A hand-turned screw tightens the clamp that holds a restraint arm to a grooming table. It runs in an M8 thread through an 8 mm thick lower jaw and pushes a loose steel pad up against the table. The pad is 5 mm thick with a 5.3 mm hole, and must swivel yet stay on when the screw is backed off; a snap ring of 0.8 mm wire, sunk in its face, is there to hold it. When tight, the pad's back is 24 mm above the jaw's underside. A plastic knob is moulded on the lower end and reaches 10 mm up the shank. Leave at least 10 mm between knob and jaw. Hands apply up to 3 N m. It gets splashed. 20,000 a year.

At 3 N m an M8 screw pushes with about 3 / (0.2 x 0.008) = 1,900 N, or some 52 MPa in its core. Plain cold-heading steel C10C is strong enough. Heading suits the volume: three blows form the head and spigot, a trim gives the hexagon, and thread and groove are rolled. Zinc plating guards against splashes.

The shank is 50 mm long. When tight, 24 mm of it is taken by jaw and pad travel and 10 mm by the knob, so 16 mm remains for fingers or a thinner table.

The top steps down to a 5 mm spigot, and the shoulder carries the thrust, so the ring only has to hold the pad's weight. The spigot is 4.7 mm long and stays 0.3 mm below the pad's face. Its groove is 3.2 mm from the shoulder, and a chamfered tip spreads the ring as it goes in.

The head is a 13 mm hexagon, 5.3 mm high, which the knob's plastic can grip against turning.

The model, in OpenSCAD:

```openscad
// Clamp stud, drawn upside down: in use the head is at the bottom and the spigot on top.

$fn = 96;

STUD_D = 8;
HEX_AF = 13;
HEX_H = 5.3;
CLAMP_STUD_L = 50;
// DIN 7993 snap ring A5 in its groove
SPIGOT_D = 5;
SPIGOT_L = 4.7;
RING_AT = 3.2;
RING_WIRE = 0.8;

eps = 0.01;

// The origin is under the hexagon.
module bolt(length) {
    cylinder(d = HEX_AF / cos(30), h = HEX_H, $fn = 6);
    translate([0, 0, -length])
        cylinder(d = STUD_D, h = length + eps);
}

// the spigot on which the pad swivels
module spigot() {
    r = SPIGOT_D / 2;
    chamfer = RING_WIRE / 2;
    translate([0, 0, -CLAMP_STUD_L])
        rotate_extrude()
            polygon([
                [0, -SPIGOT_L],
                [r - chamfer, -SPIGOT_L],
                [r, -SPIGOT_L + chamfer],
                [r, eps],
                [0, eps]
            ]);
}

module groove() {
    translate([0, 0, -CLAMP_STUD_L - RING_AT])
        difference() {
            cylinder(d = SPIGOT_D + 1, h = RING_WIRE, center = true);
            cylinder(d = SPIGOT_D - RING_WIRE, h = RING_WIRE + 2 * eps, center = true);
        }
}

difference() {
    union() {
        bolt(CLAMP_STUD_L);
        spigot();
    }
    groove();
}
```
